The belt that bends the robot's wrist runs along the side of the forearm and needs a lid. Work from the wrist axis, x towards the elbow and y up, with heights from the forearm's side face, all in mm.

The face is 42 in radius round (0, 0) and 44 round (149, 0). The two arcs are joined by a straight tangent on top and by a hollow arc of radius 900 underneath. The lid should end flush with that edge. Four M3 threads, 7 deep, are at (8, 37.5), (134, 39), (128, −37) and (14, −36).

A 30 mm pulley turns on the wrist axis and stands 12.5 high. Another, 35 mm wide, turns at (139.5, 0) and stands 14 high, and the belt joins them. The forearm moves fast, and people handle it when it stands still, so the lid must be light and have no hard edges. It gets wiped daily. We build 200 a year.

Light, smooth and only 200 a year: I mill a thin shell from 6061-T6 plate and anodise it, with no mould to pay for.

The pulley at the elbow end sets the height. It stands 14 mm out, I leave 1 mm above it, and a 3 mm roof brings the depth to 18 mm. The side walls are 2.5 mm.

The lowest 5.5 mm follows the forearm's edge exactly, but for the radius at its top. Above it the shell steps in by 2 mm and rises to a rim rounded to 11 mm. Inside, the corner under the roof has an 8 mm radius, so wall and roof stay thin round the bend.

Each screw stands in a notch that opens outwards, on a 2.2 mm seat, with its head below the top of the foot. The notch edges are rounded to 5 mm. A curved step lowers part of the face by 1.4 mm.

The top outer edge of the foot stands 2 mm proud of the shell, and left square it would be a hard edge all the way round. So it has a 1 mm radius, and the rims of the four counterbores, which would be sharp too, have a 0.3 mm chamfer. The foot is 1.6 mm thick outside the counterbores at its thinnest, so both fit.

CAD program (CadQuery, mm):

```python
"""Forearm cover."""

import math
import cadquery as cq


def polar(radius, angle, centre=(0, 0)):
    return centre[0] + radius * math.cos(math.radians(angle)), centre[1] + radius * math.sin(math.radians(angle))


def blend(a, b, r):
    """The arc (x, y, r) that joins the arcs a and b of an outline; a negative radius is hollow."""
    to_a, to_b, span = abs(a[2] - r), abs(b[2] - r), math.dist(a[:2], b[:2])
    swing = math.acos((to_a ** 2 + span ** 2 - to_b ** 2) / (2 * to_a * span))
    return *polar(to_a, math.degrees(math.atan2(b[1] - a[1], b[0] - a[0]) + math.copysign(swing, r)), a), r


CLEAR, COUNTERBORE = 3.4, 6
FORE_NOSE, FORE_LOBE = (0, 0, 42), (149, 0, 44)
FORE = [FORE_NOSE, blend(FORE_NOSE, FORE_LOBE, -900), FORE_LOBE]
DEEP, RIM = 18, 11
SCREWS = [(8, 37.5, 91), (134, 39, 91), (128, -37, 264), (14, -36, 276)]
LINE = (-28, 129, 173)
COVER_FLANGE, COVER_SEAT, COVER_LEDGE, SCALLOP, SCALLOP_EDGE, COVER_STEP = 5.5, 2.2, 2, 5.5, 5, (2, 1.4)
COVER_WALL, COVER_ROOF, COVER_INSIDE = 2.5, 3, 8
COVER_ROUND, COVER_CHAMFER = 1, 0.3  # on the foot's top outer edge, and on the rims of the counterbores


def tangents(arcs):
    """For each arc, the direction of the outward normal where the outline leaves it."""
    ways = []
    for a, b in zip(arcs, arcs[1:] + arcs[:1]):
        cosine = (a[2] - b[2]) / math.dist(a[:2], b[:2])
        cosine = math.copysign(1, cosine) if abs(cosine) > 1 - 1e-9 else cosine
        ways.append(math.degrees(math.atan2(b[1] - a[1], b[0] - a[0]) - math.acos(cosine)))
    return ways


def contour(arcs, inset=0):
    """The closed outline of arcs and their tangents."""
    ways = tangents(arcs)
    outline, leaves = cq.Workplane("XY"), None
    for k, arc in enumerate(arcs):
        start, end = ways[k - 1], ways[k]
        sweep = (end - start) % 360 - (360 if arc[2] < 0 else 0)
        meets, middle, far = [polar(arc[2] - inset, start + sweep * f, arc) for f in (0, 0.5, 1)]
        if leaves is None:
            outline = outline.moveTo(*meets)
        elif math.dist(leaves, meets) > 1e-4:
            outline = outline.lineTo(*meets)
        outline = outline.threePointArc(middle, far)
        leaves = far
    return outline.close()


def pocket(area, corner):
    """What a cutter leaves hollow of an area: all inside corners have this radius."""
    wire = area.faces(">Z").val().outerWire()
    wire = wire.offset2D(-corner)[0].offset2D(corner)[0]
    return cq.Workplane(obj=wire).toPending()


def turned(*profile):
    """A profile of (radius, z) revolved about z."""
    return cq.Workplane("XZ").polyline(profile).close().revolve(360, (0, 0, 0), (0, 1, 0))


def is_sharp(part, edge):
    faces = [f for f in part.faces().vals() if any(edge.isSame(e) for e in f.Edges())]
    middle = edge.positionAt(0.5)
    return len(faces) == 2 and faces[0].normalAt(middle).dot(faces[1].normalAt(middle)) < 0.995


# the room inside, round the bosses of the screws
bosses = (
    cq.Workplane("XY")
    .pushPoints([(x, y) for x, y, way in SCREWS])
    .circle(SCALLOP + COVER_WALL + 0.5)
    .extrude(-1)
)
area = contour(FORE, COVER_LEDGE + COVER_WALL).extrude(-1).cut(bosses)
room = (
    pocket(area, COVER_INSIDE + 0.5)
    .extrude(DEEP - COVER_ROOF)
    .faces(">Z").edges().fillet(COVER_INSIDE)
)

foot = contour(FORE).extrude(COVER_FLANGE).faces(">Z").edges().fillet(COVER_ROUND)

piece = contour(FORE, COVER_LEDGE).extrude(DEEP).faces(">Z").edges().fillet(RIM)

# the flared notches round the cover's screws
notch = contour([(0, 0, SCALLOP), (16, -17, 1), (16, 17, 1)]).extrude(DEEP)
for x, y, way in SCREWS:
    piece = piece.cut(notch.rotate((0, 0, 0), (0, 0, 1), way).translate((x, y, 0)))
lips = [e for e in piece.edges().vals() if e.positionAt(0.5).z > 1 and is_sharp(piece, e)]
piece = piece.newObject(lips).fillet(SCALLOP_EDGE)

piece = piece.union(foot)

wide, deep = COVER_STEP
step = turned((0, deep), (LINE[2] + 1.5 * wide, deep), (LINE[2] - wide / 2, -deep), (0, -deep))
piece = piece.cut(step.translate((LINE[0], LINE[1], DEEP))).cut(room)

# clearance holes, counterbores for the screw heads, and a 90 degree countersink that breaks the rims
bore, hole = COUNTERBORE / 2, CLEAR / 2
drill = turned(
    (0, COVER_FLANGE),
    (bore + COVER_CHAMFER, COVER_FLANGE),
    (bore, COVER_FLANGE - COVER_CHAMFER),
    (bore, COVER_SEAT),
    (hole, COVER_SEAT),
    (hole, 0),
    (0, 0),
)
for x, y, way in SCREWS:
    piece = piece.cut(drill.translate((x, y, 0)))

result = piece
```
